Needed: 2,000 fixed blades a year for a hand shear that cuts mild steel up to 6 mm thick, and whose owners regrind the edges. The blade rests on a ledge 200 mm long, 28 mm below the work table, and its cutting edge must lie 30 mm above that ledge; M10 × 1.5 screws come through the seat's back wall at 30, 82, 134 and 186 mm from the rear end, 15 mm above the ledge, and reach 9.4 mm past the shim it backs onto. The moving blade passes 0.15 mm from its free face and presses down with up to 18 kN at a point that travels along the edge.

Owners will grind this edge again and again, so a hard skin is no use. I take O1, hardened to 57 HRC right through. It is a plain bar, 200 × 30 × 11.5 mm: sawn, drilled, tapped and bevelled while soft, then hardened and ground on its faces.

The ledge takes the 18 kN directly, and the screws only hold the blade back against its shim. They thread into the blade itself, so no heads or countersinks break the cutting face. At 11.5 mm thick the blade covers the 9.4 mm of screw and leaves the tips 2.1 mm below the face, out of the moving blade's way and with some room for grinding.

The top falls away from the edge at 8°, or 1.6 mm over the thickness. This gives the edge relief and brings the back of the blade down to 0.4 mm above the table, so sheet slides on without a real step.

The part in FreeCAD (millimetres):

```python
"""Lower blade, laid on its free face: x runs from the rear end, y up from the ledge, z from the free face to the shim."""

from math import radians, tan

import FreeCAD as App
import Part
from FreeCAD import Vector

KNIFE_L, KNIFE_H, KNIFE_T = 200, 30, 11.5  # lower blade
SCREW = 10
KNIFE_SCREWS = [(30 + 52 * i, KNIFE_H / 2) for i in range(4)]
RELIEF = 8  # degrees of bevel behind the cutting edge

# the top falls away from the cutting edge
profile = Part.makePolygon([
    Vector(0, 0, 0),
    Vector(0, KNIFE_H, 0),
    Vector(0, KNIFE_H - KNIFE_T * tan(radians(RELIEF)), KNIFE_T),
    Vector(0, 0, KNIFE_T),
    Vector(0, 0, 0),
])
blade = Part.Face(profile).extrude(Vector(KNIFE_L, 0, 0))

screws = [Part.makeCylinder(SCREW / 2, KNIFE_T + 2, Vector(x, y, -1)) for x, y in KNIFE_SCREWS]
blade = blade.cut(screws)

result = blade
Part.show(result)
```
